The blade motor of a robotic mower stands in a vertical tube that slides up and down. One plate closes the tube's lower end, holds the motor and keeps wet grass out. Heights are below the motor's mounting face.

- Motor: 100 W, 57 mm across; pilot 25 mm × 2; four M4 threads on a 38 mm circle; 10 mm spindle. Its heat has to leave through this end.
- Tube: aluminium, 80 mm outside, 76 mm bore, ending 9 mm down. Three M4 tie screws come down inside it on a 67 mm circle.
- Lip seal 10 × 18 × 5 on the spindle.
- Blade hub: 44 mm across, its top 12.5 mm down, turning at 3,000 rpm.
- Blade guard: seats 16 mm down, with three M4 screws on a 67 mm circle.
- The assembled unit goes down through an O-ring that is 78.9 mm open.

4,000 are needed a year.

Heat and concentricity settle this piece: aluminium 6061, turned from both sides, then drilled, tapped and anodised with the fits masked. It takes up the motor's heat and passes it on to the tube.

The upper part is a 75.9 mm spigot for the tube's bore. Below it the plate is 78.4 mm across, so it passes the 78.9 mm O-ring without touching it, and the tube alone does the sealing.

A recess in the underside, 47 mm across and 5 mm deep, takes the top 3.5 mm of the blade hub with 1.5 mm of gap all round. This labyrinth stops long grass before it reaches the lip seal above.

The motor's screws go in from below, in 8 mm counterbores that leave 6.5 mm of metal under their heads. Tie and guard threads share the 67 mm circle, but alternate every 60°, so that the blind holes from both faces don't meet in 16 mm of height.

The model, in CadQuery:

```python
"""Motor plate. Closes the carrier tube and cools the motor; its recess and the hub form the grass labyrinth. z is up from the ground, with the motor's mounting face at 76."""

import math
import cadquery as cq


def circle_of(radius, count, first=0):
    angles = [math.radians(first + 360 * k / count) for k in range(count)]
    return [(radius * math.cos(a), radius * math.sin(a)) for a in angles]


CLEAR_M4 = 4.5
TUBE_D = 80
TUBE_WALL = 2
PLATE_Z = 60
TUBE_Z = 67
MOTOR_Z = 76
PLATE_D = 78.4
HUB_D = 44
HUB_TOP = 63.5
MOTOR_SCREWS = circle_of(19, 4, 45)
TIE_SCREWS = circle_of(33.5, 3, 60)
MOTOR_SEAT_Z = 69.5
GUARD_SCREWS = circle_of(33.5, 3)

LABYRINTH_D, LABYRINTH_Z, SEAL_D, MOTOR_PILOT = HUB_D + 3, HUB_TOP + 1.5, 18, (25, 2)

r, spigot = PLATE_D / 2, TUBE_D / 2 - TUBE_WALL - 0.05
top = cq.Workplane("XY", origin=(0, 0, MOTOR_Z))
underside = cq.Workplane(cq.Plane(origin=(0, 0, PLATE_Z), xDir=(1, 0, 0), normal=(0, 0, -1)))

plate = (
    cq.Workplane("XZ")
    .polyline([
        (LABYRINTH_D / 2, PLATE_Z),
        (r - 1, PLATE_Z),
        (r, PLATE_Z + 1),
        (r, TUBE_Z),
        (spigot, TUBE_Z),
        (spigot, MOTOR_Z - 0.6),
        (spigot - 0.6, MOTOR_Z),
        (MOTOR_PILOT[0] / 2, MOTOR_Z),
        (MOTOR_PILOT[0] / 2, MOTOR_Z - 3),
        (SEAL_D / 2, MOTOR_Z - 3),
        (SEAL_D / 2, LABYRINTH_Z),
        (LABYRINTH_D / 2, LABYRINTH_Z),
    ])
    .close()
    .revolve(360, (0, 0, 0), (0, 1, 0))
)
plate = plate.copyWorkplane(underside).pushPoints(MOTOR_SCREWS).cboreHole(CLEAR_M4, 8, MOTOR_SEAT_Z - PLATE_Z)
plate = plate.copyWorkplane(top).pushPoints(TIE_SCREWS).cboreHole(3.3, 4, 9, 12)  # M4
plate = plate.copyWorkplane(underside).pushPoints(GUARD_SCREWS).cboreHole(3.3, 4, 8, 11)  # M4

result = plate
```
